- Joins a glue valve's nose to disposable Luer tips, at 1 MPa.
- Datum: the nose's front face, z forward.
- Nose: G1/8 thread 7.6 mm deep, then an 8 mm bore from 9.7 to 13.1 mm deep. A valve head comes within 14 mm of the datum.
- An O-ring of 6 mm bore and 1 mm cord seals in the 8 mm bore, so the thread stays dry.
- Tip: female Luer taper to ISO 80369-7.
- A separate locking nut, with M12×1 thread 6 mm long, must stop against a face at z 13. The nut's bore is 7 mm beyond that face, and the nut ends at z 17.5.
- Tightened with an ordinary spanner. It may be leaned on with 100 N at z 17.5.
- Thick silicone, so keep the way wide.
- 1,500 a year.

The spanner grip comes free with 14 mm hexagon bar, so the adapter is turned from 303 in that section, with 3.4 mm of hexagon left.

The rear stud is 12 mm long and stays 2 mm short of the valve head. Behind the G1/8 thread it carries a 7.94 mm pilot with a groove of 6.4 mm root, where the O-ring is squeezed by 0.2 mm.

In front, an M12×1 thread ends in a 10.7 mm nose whose face at 13 mm stops the nut. From there the Luer nipple runs 7.5 mm, tapering at 6% to 3.95 mm.

The bore is 4.5 mm up to z 10 and narrows to 2.5 mm before the nipple, whose wall is 0.7 mm at its end. With the nut on, a push goes through it to the M12 thread, and the weakest section is the 8.4 mm relief behind the hexagon: 1,900 N mm over 53 mm³ gives 36 MPa. With the nut off, it is the nipple's root at z 13: 450 N mm over 7.5 mm³ gives 60 MPa. 303 yields above 200 MPa, so both hold.

CAD program (CadQuery, mm):

```python
"""Adapter."""

from math import cos, radians, tan
import cadquery as cq

EDGE = 0.3  # broken edge and small lead-in
FINE_EDGE = 0.15  # the same beside a narrow face that bears or seals
DRILL_POINT = 118
POINT_SLOPE = 1 / tan(radians(DRILL_POINT / 2))  # rise of a drill's cone for each mm of radius
PILOT_PLAY = 0.06  # on diameter, taken off the spigot
M12_FINE = (12, 1, 11)
G1_8 = (9.728, 0.907, 8.8)  # 1/8 pipe thread, G to ISO 228: major diameter, pitch, tap drill
OUTLET_D = 8
HEX_AF, HEX_FACE_D = 14, 13.8
HEX_AC = HEX_AF / cos(radians(30))
HEX_OVER_D, HEX_SLOPE = HEX_AC + 0.4, tan(radians(30))  # the corners' chamfers run out at this diameter
ADAPTER_HEX_L = 3.4
ADAPTER_SEAT_D = 15
ADAPTER_NECK = (10, 1.8)
ADAPTER_THREAD_Z = ADAPTER_HEX_L + ADAPTER_NECK[1] + (M12_FINE[0] - ADAPTER_NECK[0]) / 2  # a 45 degree cone rises from the neck
ADAPTER_STUD_L, ADAPTER_THREAD_L, ADAPTER_RELIEF = 12, 7, (8.4, 1.6)
ADAPTER_GROOVE = (6.4, 1.4)
ADAPTER_GROOVE_Z = -11.2
ADAPTER_FACE, ADAPTER_NOSE, ADAPTER_BORE, ADAPTER_BORE_END = 13, (10.7, 1.2), 4.5, 10
LUER_TAPER, NIPPLE_END_D, NIPPLE_L, NIPPLE_BORE = 0.06, 3.95, 7.5, 2.5
NIPPLE_D = NIPPLE_END_D + LUER_TAPER * NIPPLE_L
AXIS_Z = ((0, 0, 0), (0, 1, 0))  # in the coordinates of a half section


def section(points):
    """Half section for a revolve about z, from diameters and heights."""
    return cq.Workplane("XZ").polyline([(d / 2, z) for d, z in points]).close()


def to_axis(points):
    """Half section of everything between a contour and the axis."""
    first, last = points[0], points[-1]
    return section([(0, first[1])] * (first[0] > 0) + list(points) + [(0, last[1])] * (last[0] > 0))


def band(inner, outer, z, width):
    """Half section of a ring or a groove."""
    return section([(inner, z), (outer, z), (outer, z + width), (inner, z + width)])


def drill_end(d, z, way):
    """The end of a drilled hole with its cone; way is +1 or -1 along z."""
    return [(d, z), (0, z + way * d / 2 * POINT_SLOPE)]


def shaft_end(d, z, way, size=EDGE):
    """A chamfered shaft end at z, the shaft running on along way."""
    return [(d - 2 * size, z), (d, z + way * size)]


ADAPTER_PILOT_D, ADAPTER_THREAD_END = OUTLET_D - PILOT_PLAY, ADAPTER_FACE - ADAPTER_NOSE[1]
ADAPTER_STUD = [*shaft_end(ADAPTER_PILOT_D, -ADAPTER_STUD_L, 1), (ADAPTER_PILOT_D, -ADAPTER_THREAD_L),
                (G1_8[0], (G1_8[0] - ADAPTER_PILOT_D) / 2 - ADAPTER_THREAD_L), (G1_8[0], 0), (ADAPTER_SEAT_D, 0),
                (HEX_OVER_D, (HEX_OVER_D - ADAPTER_SEAT_D) / 2 * HEX_SLOPE)]
ADAPTER_FRONT = [(NIPPLE_END_D - 2 * FINE_EDGE, ADAPTER_FACE + NIPPLE_L), (NIPPLE_END_D + LUER_TAPER * FINE_EDGE, ADAPTER_FACE + NIPPLE_L - FINE_EDGE),
                 (NIPPLE_D, ADAPTER_FACE), *shaft_end(ADAPTER_NOSE[0], ADAPTER_FACE, -1), (ADAPTER_NOSE[0], ADAPTER_THREAD_END),
                 (M12_FINE[0], ADAPTER_THREAD_END - (M12_FINE[0] - ADAPTER_NOSE[0]) / 2), (M12_FINE[0], ADAPTER_HEX_L), (HEX_FACE_D, ADAPTER_HEX_L),
                 (HEX_OVER_D, ADAPTER_HEX_L - (HEX_OVER_D - HEX_FACE_D) / 2 * HEX_SLOPE)]
ADAPTER_NECK_CONE = [(M12_FINE[0], ADAPTER_THREAD_Z), (ADAPTER_NECK[0], ADAPTER_HEX_L + ADAPTER_NECK[1])]

adapter = (
    cq.Workplane("XY")
    .polygon(6, HEX_AC)
    .extrude(ADAPTER_FACE + NIPPLE_L, both=True)
    .intersect(to_axis(ADAPTER_STUD + ADAPTER_FRONT[::-1]).revolve(360, *AXIS_Z))
    .cut(band(ADAPTER_RELIEF[0], HEX_AF, -ADAPTER_RELIEF[1], ADAPTER_RELIEF[1]).revolve(360, *AXIS_Z))
    .cut(band(ADAPTER_GROOVE[0], HEX_AF, ADAPTER_GROOVE_Z, ADAPTER_GROOVE[1]).revolve(360, *AXIS_Z))
    .cut(section([*ADAPTER_NECK_CONE, (ADAPTER_NECK[0], ADAPTER_HEX_L), (HEX_AF, ADAPTER_HEX_L), (HEX_AF, ADAPTER_THREAD_Z)])
         .revolve(360, *AXIS_Z))
    .cut(to_axis([(ADAPTER_BORE, -ADAPTER_STUD_L), *drill_end(ADAPTER_BORE, ADAPTER_BORE_END, 1)]).revolve(360, *AXIS_Z))
    .faces(">Z")
    .workplane(origin=(0, 0, 0))
    .hole(NIPPLE_BORE)
)

result = adapter
```
